Two leads, each a pair of loose wires without a jacket, 5 mm and 2.5 mm across the pair, rise out of a turning tube in a robot joint, and this part keeps their pull and twist off the plugs above; 6,000 are needed a year. It sits in a fixed 3 mm plate with an 18 mm hole on the joint axis and a 4.5 mm slot leading outward from it; the tube turns 0.5 mm below the plate, and an encoder board lies on top from 10.6 mm radius. Seen from above with the slot at 120°, the leads pass at x 0, y 3.3 mm and x −1, y −2.55 mm. They come with plugs already fitted, and the joint may twist them by a full turn each way.

The leads need an even squeeze that does not cut their thin insulation, so I use a moulded NBR plug. Its body is 0.3 mm larger than the 18 mm hole, and each wire has its own hole, 12% under size, so that pressing it in should tighten everything at once. One 0.6 mm slit runs through all four holes to the rim, and the leads are laid in sideways because their plugs would not pass. A short nose reaches into the plate's slot and stops the grip turning with the leads. A 1 mm flange, 20.8 mm across, rests on top of the plate and takes a downward pull; it ends 0.2 mm short of the encoder board. The underside is flush with the plate, so nothing hangs toward the turning tube. Compression moulding suits its short, blocky shape.

One round hole for each lead would not squeeze it evenly: a pair of 2.5 mm wires touches a round 4.7 mm hole only at the two outer sides, with about 1.1 mm of air on each flank, and can slip; the thin pair fares the same. So each lead has two holes on the slit's line, 2.2 mm wide and 2.5 mm apart for the thick pair, 1.1 mm wide and 1.25 mm apart for the thin one, and the slit runs on to the innermost.

CAD program (CadQuery, mm):

```python
"""Large centre grip. Holds both leads where they leave the wire tube: its flange takes their pull, and its nose in the sensor slot their twist.
Each wire has its own hole, sized for pairs 5 mm and 2.5 mm across."""

import math
import cadquery as cq

GRIP_SQUEEZE, GRIP_FLANGE, GRIP_SLIT = 0.15, (1.2, 1), 0.6  # rubber lead grips: squeeze on the radius, flange wide and thick, lay-in slit
WIRE_HOLE = 0.88  # a wire's hole in the grip, as a share of the wire
BOARD = 1.6
BEND = 3.4  # a lead's bend radius in diameters


class Sizes(dict):
    """A list of named sizes."""

    def __getattr__(self, name):
        return self[name]


def polar(r, angle, z=0):
    return (r * math.cos(math.radians(angle)), r * math.sin(math.radians(angle)), z)


LARGE_POWER = Sizes(sold="2-pole power connector, 7.2 mm pitch, 45 A", high=8.2)
CAN_PLUG = Sizes(sold="3-pole locking signal connector JST GH, 1.25 mm pitch, 1 A", high=4.25)
LARGE = Sizes(
    name="Large", tube=(9, 10), support=3, standoff=6,
    power=LARGE_POWER, power_d=5, can_d=2.5, board_hole=12)
READER_AT = 120
SENSOR_SLOT = 4.5

s = LARGE
# Each lead: connector, diameter, where it rises through the board, the way it heads, its run to the plug.
leads = {
    "centre power": (s.power, s.power_d, (0, 0.55 * s.power_d), 90, BEND * s.power_d),
    "centre CAN": (CAN_PLUG, s.can_d, (-1, -s.can_d), 230, s.board_hole)}


def lead_at_plate(s, name):
    """Where a lead, already in its bend, passes the support plate."""
    kind, _, rise, heading, run = leads[name]
    up = max(0, run - kind.high / 2 - BOARD - s.standoff - 1)
    return cq.Vector(*rise) + cq.Vector(*polar(run - math.sqrt(run ** 2 - up ** 2), heading))


def centre_opening(s, more, reach):
    """A plug for the support plate's middle hole, with the slot for the sensors."""
    slot = (
        cq.Workplane("XY")
        .box(reach, SENSOR_SLOT, s.support, centered=(False, True, False))
        .edges("|Z").fillet(0.8)
        .rotate((0, 0, 0), (0, 0, 1), READER_AT)
    )
    return cq.Workplane("XY").circle(s.tube[0] + more).extrude(s.support).union(slot)


power, can = (lead_at_plate(s, f"centre {line}") for line in ("power", "CAN"))
along_slit = (power - can).normalized()
height = s.support + GRIP_FLANGE[1]

flange = (
    cq.Workplane("XY", origin=(0, 0, s.support))
    .circle(s.tube[0] + GRIP_FLANGE[0] + 0.2)
    .extrude(GRIP_FLANGE[1])
)
grip = centre_opening(s, GRIP_SQUEEZE, s.tube[0] + GRIP_FLANGE[0]).union(flange)

for at, d in ((power, s.power_d), (can, s.can_d)):  # each lead is two wires, half as thick, side by side
    wires = (
        cq.Workplane("XY")
        .pushPoints([(at + along_slit * (side * d / 4)).toTuple() for side in (-1, 1)])
        .circle(WIRE_HOLE * d / 4)
        .extrude(height)
    )
    grip = grip.cut(wires)

# from the innermost wire to the rim
innermost = can - along_slit * (s.can_d / 4)
slit = (
    cq.Workplane(cq.Plane(origin=innermost.toTuple(), xDir=along_slit.toTuple(), normal=(0, 0, 1)))
    .box(2 * s.tube[1], GRIP_SLIT, height, centered=(False, True, False))
)

result = grip.cut(slit)
```
